Housing of a fire monitor's tilt joint. It carries water at 12 bar from a cast aluminium pipe (96 mm outside) to a turning spigot, and holds the worm drive. Depths run from its open face.

- Two 80 x 110 x 16 bearings at 0 to 16 and 40 to 56 mm, with a 106.4 mm worm wheel between them. All enter from the open face.
- A spigot retainer, 93.7 mm across, turns just behind the second bearing.
- The spigot's sealing sleeve, 79.7 mm across, lies at 64 to 73 mm; the seal is a 79 x 3.5 O-ring.
- The axis lies level. The worm crosses 61.2 mm above it, at 28 mm depth. Its 12 x 32 x 10 bearings start 45 mm either side of the middle. A gearmotor and a cap, each with a 58 x 54 flange, close its ends.
- A motor guard (two M4 screws) and an M6 grease nipple go on the top. An M6 drain valve goes in at the bottom, and an M8 x 1 proximity switch faces the worm wheel's rim.
- Jet: 2.9 kN, 65 mm outside the open face. Water thrust: 6 kN.
- Leaked water must not reach the bearings.
- 150 a year.

The worm's cross bore and its two flanges need a square body, and the pipe needs a weldable neck. So I mill the housing from a 6061-T6 block and turn its bores.

A 130 mm round body, 65 mm deep, merges into a block that reaches 90.2 mm off the axis for the flanges. One 110.04 mm bore takes both bearings and lets the 106.4 mm wheel pass. The jet puts 2.9 × 113 / 40 = 8.2 kN on the first bearing, behind a 10 mm wall.

Behind the bearings the bore narrows to 99 mm, which clears the retainer, then to 80.5 mm. There an 85.7 mm groove squeezes the O-ring by 14%. A 3 mm weep hole between seal and bearings lets leaked water out.

An 11 mm neck keeps the pipe's weld 20 mm from the bearing seat, so the housing is finished before welding. The O-ring's groove is only 7 mm from the weld: if that draws the neck in by 0.4 mm, the squeeze rises to 20% and the sleeve still has 0.2 mm all round. Six M5 threads in the face hold a closing ring against the 6 kN. They leave a 130° gap, so the two beside it take about 1.6 kN each, or 110 MPa in the screw, which an M5 bears easily.

CAD program (FreeCAD, mm):

```python
"""Gear housing of the tilt joint; z = 0 is its open face, and z runs inward. SKIRTS, RING_TURNS, MARK_ANGLES, SWITCH_ANGLES and CHAMBER_DRAIN_Z list the monitor's pan joint first, then this one, which i = 1 picks."""

import math
import FreeCAD as App
import Part
from FreeCAD import Vector

PAN_POSE, TILT_POSE = -4, 45
CAST_WALL = 7
ROOT_FACE, WELD_BEVEL = 2.5, 30  # each girth weld's groove
BEVEL_LEN = round((CAST_WALL - ROOT_FACE) * math.tan(math.radians(WELD_BEVEL)), 1)
SWIVEL_BEARING = (80, 110, 16)  # 61916
GEAR_D, GEAR_H, GEAR_NECK, GEAR_PAD, GEAR_HOLES = 130, 65, 11, 58, (24, 21)
GEAR_HALF = GEAR_D / 2
SWIVEL_Z = (0, 40)  # the two bearings, from the tilt housing's open face
SKIRTS = (10, 0)  # the pan housing reaches so much further, and its first bearing with it: the jet's 545 N m then put 11 kN on each
RING_PCD = 120
RING_SCREW_ANGLES = (65, 105, 165)
RING_TURNS = (0, 25)  # the gap between its screws lies over the inlet's trunk, and under the outlet
RELIEF_D = 99
RELIEF_Z = 60
WEEP_D = 3
SEAL_Z = 67
SEAL_GROOVE = (85.7, 4.6)
NECK_BORE = 80.5
MODULE = 2
WHEEL_TEETH = 50
WORM_D = 22
WORM_Z = 28
LEAD_ANGLE = math.degrees(math.atan(MODULE / math.sqrt(WORM_D**2 - MODULE**2)))
WHEEL_PITCH_D = WHEEL_TEETH * MODULE / math.cos(math.radians(LEAD_ANGLE))
WORM_X = round((WHEEL_PITCH_D + WORM_D) / 2, 1)
WORM_BEARING = (12, 32, 10)
WORM_LEAD_IN = 0.8
PIPE_D = 96
PITCH = {3: 0.5, 4: 0.7, 5: 0.8, 6: 1, 8: 1.25, 10: 1.5, 12: 1.75, 20: 2.5, 24: 3}
SEAT_FIT = 0.02  # the bearing seats' fits below are set from this


def polar(at, r, angle):
    return at[0] + r * math.cos(math.radians(angle)), at[1] + r * math.sin(math.radians(angle))


def turned(steps, at, way=Vector(0, 0, 1)):
    """The pieces of a round body. Steps run from at along the unit vector way, as (diameter, length) or (from, to, length)."""
    pieces = []
    for *d, length in steps:
        if len(d) == 1:
            pieces.append(Part.makeCylinder(d[0] / 2, length, at, way))
        else:
            pieces.append(Part.makeCone(d[0] / 2, d[1] / 2, length, at, way))
        at = at + way * length
    return pieces


def tapped(d, depth, at, way):
    """A blind tapped hole, from at along way: the thread, then the drill's run-out and point."""
    pitch = PITCH[d]
    core = round(d - pitch, 1)
    return turned([(d, depth), (core, 3 * pitch), (core, 0, 0.3 * core)], at, way)


def weld_end(d):
    """The last step of a turned piece that is butt-welded to a pipe of diameter d."""
    return d, d - 2 * (CAST_WALL - ROOT_FACE), BEVEL_LEN


WORM_SCREWS = [(x, y) for x in (-GEAR_HOLES[0], GEAR_HOLES[0]) for y in (-GEAR_HOLES[1], GEAR_HOLES[1])]
PAD_X = WORM_X + GEAR_PAD / 2
WORM_SEAT_D, SWIVEL_SEAT_D = WORM_BEARING[1] - SEAT_FIT / 2, SWIVEL_BEARING[1] + 2 * SEAT_FIT  # M7, G7
TILT_FLOOR = -10
MARK_ANGLES = [[gap * 360 / WHEEL_TEETH for gap in gaps] for gaps in ((19, 31), (22, 33))]  # steel set screws in the worm wheel, which the proximity switch senses near the ends of the travel; they sit in tooth gaps that never meet the worm, and each wheel has all four holes
SWITCH_ANGLES = (180 + PAN_POSE, MARK_ANGLES[1][0] + TILT_POSE - TILT_FLOOR)  # the marks pass at 43 degrees to each side, and at 69 up and 10 down
GUARD_SCREWS = [(38, WORM_Z - 18), (38, WORM_Z + 18)]
WHEEL_HUB, CLIP_Z = SWIVEL_Z[0] + SWIVEL_BEARING[2], SWIVEL_Z[1] + SWIVEL_BEARING[2]
WEEP_Z = (CLIP_Z + RELIEF_Z) / 2
CHAMBER_DRAIN_Z = [WHEEL_HUB - skirt + 4 for skirt in SKIRTS]  # the lowest place of each worm's chamber


def radial_hole(r, depth, angle, z):
    """A hole from the housing's round side towards the Z axis."""
    out = Vector(*polar((0, 0), 1, angle), 0)
    return Part.makeCylinder(r, depth, out * GEAR_HALF + Vector(0, 0, z), out * -1)


def ring_screws(i):
    return [Vector(*polar((0, 0), RING_PCD / 2, s * a + RING_TURNS[i]), -SKIRTS[i]) for s in (-1, 1) for a in RING_SCREW_ANGLES]


i = 1

top, groove = GEAR_H + GEAR_NECK, SEAL_Z - SEAL_GROOVE[1] / 2

sides = Part.makePolygon([Vector(0, -GEAR_HALF, 0), Vector(PAD_X, -GEAR_HALF, 0), Vector(PAD_X, GEAR_HALF, 0), Vector(0, GEAR_HALF, 0)])
back = Part.Arc(Vector(0, GEAR_HALF, 0), Vector(-GEAR_HALF, 0, 0), Vector(0, -GEAR_HALF, 0)).toShape()
housing = Part.Face(Part.Wire(sides.Edges + [back])).extrude(Vector(0, 0, GEAR_H))
neck = turned([(PIPE_D, GEAR_NECK - BEVEL_LEN), weld_end(PIPE_D)], Vector(0, 0, GEAR_H))
housing = housing.fuse(neck).removeSplitter()

housing = housing.cut(turned([(SWIVEL_SEAT_D + 2, SWIVEL_SEAT_D, 1), (SWIVEL_SEAT_D, CLIP_Z - 1), (RELIEF_D, RELIEF_Z - CLIP_Z),
                              (NECK_BORE + 2, NECK_BORE, 1), (NECK_BORE, groove - RELIEF_Z - 1),
                              SEAL_GROOVE, (NECK_BORE, top - groove - SEAL_GROOVE[1])], Vector(0, 0, 0)))

worm_mouth_d = WORM_SEAT_D + 2 * WORM_LEAD_IN
housing = housing.cut(turned([(worm_mouth_d, WORM_SEAT_D, WORM_LEAD_IN), (WORM_SEAT_D, GEAR_D - 2 * WORM_LEAD_IN),
                              (WORM_SEAT_D, worm_mouth_d, WORM_LEAD_IN)], Vector(WORM_X, -GEAR_HALF, WORM_Z), Vector(0, 1, 0)))

holes = []
for s in (-1, 1):
    for x, z in WORM_SCREWS:
        holes += tapped(4, 9, Vector(WORM_X + x, s * GEAR_HALF, WORM_Z + z), Vector(0, -s, 0))
for at in ring_screws(i):
    holes += tapped(5, 11.5, at, Vector(0, 0, 1))
for y, z in GUARD_SCREWS:
    holes += tapped(4, 7, Vector(PAD_X, y, z), Vector(-1, 0, 0))
holes.append(radial_hole(3, 12, 180, CHAMBER_DRAIN_Z[i]))  # M6 for the drain valve
holes.append(Part.makeCylinder(3, GEAR_PAD / 2, Vector(PAD_X, 0, WORM_Z), Vector(-1, 0, 0)))  # M6 for the grease nipple
holes.append(radial_hole(4, 12, SWITCH_ANGLES[i], WORM_Z))  # M8 x 1 for the proximity switch
holes.append(radial_hole(WEEP_D / 2, GEAR_HALF - RELIEF_D / 2 + 1, 180, WEEP_Z))  # what passes the seal runs out ahead of the bearings

result = housing.cut(holes).removeSplitter()
Part.show(result)
```
